When a fitter opens the load port's drive bay, the main board lies bare in front of him. Design a guard for it that keeps hands and tools off, yet lets him read the board's signal lamps.

The board stands upright, 200 wide and 130 high. From its centre and its front face:

- Four spacers with M3 threads stand at x ±94, y ±59, and end 30 in front of the board.
- The lift motor hangs above, its lower end 13 over the board's top edge and its axis 50 in front of the board. Its leads plug in 9 below that edge, between x -62 and 14.
- The bay's outer cover leans towards the board and comes within 45 of it at the lower edge.

There is no load beyond a hand's touch. The bay is at room temperature. Quantity: 600 a year.

The lamps must be readable with the guard in place, so it is clear polycarbonate. A flat piece of 2 mm sheet, cut to the board's own 200 × 130, is enough: the spacers already set its distance, so it needs no bends or side walls. It ends 32 in front of the board, which leaves room for the screw heads before the outer cover at 45.

The motor's leads start in front of the guard and end behind it. A notch in the top edge, 144 wide and 18 deep, lets them through by the shortest way. On each side it leaves an ear 28 wide, which holds the upper screw. The notch's inner corners are rounded to 6, so that no crack starts there.

Four 3.4 holes take M3 screws, and the guard comes off without unplugging anything.

The model, in CadQuery:

```python
"""Board cover. Clear, so that the board's lamps can be read.

Its back is z = 0, which lies 30 in front of the board's front face.
"""

import cadquery as cq

MAIN_BOARD_W = 200
MAIN_BOARD_H = 130
SHIELD_T, SHIELD_NOTCH = 2, (144, 18)  # the main board's cover
CLEARANCE = {2.5: 2.9, 3: 3.4, 4: 4.5, 5: 5.5, 6: 6.6, 8: 9}

top, (notch_w, notch_h) = MAIN_BOARD_H / 2, SHIELD_NOTCH

notch = (
    cq.Workplane("XY")
    .center(0, top)
    .rect(notch_w, 2 * notch_h)
    .extrude(SHIELD_T)
    .edges("|Z and <Y")
    .fillet(6)
)

piece = (
    cq.Workplane("XY")
    .box(MAIN_BOARD_W, MAIN_BOARD_H, SHIELD_T, centered=(True, True, False))
    .cut(notch)
    .edges("|Z and (<Y or >Y)")
    .fillet(4)
)

# Clearance holes for the board cover screws
holes = (
    cq.Workplane("XY")
    .rarray(MAIN_BOARD_W - 12, MAIN_BOARD_H - 12, 2, 2)
    .circle(CLEARANCE[3] / 2)
    .extrude(SHIELD_T)
)

result = piece.cut(holes)
```
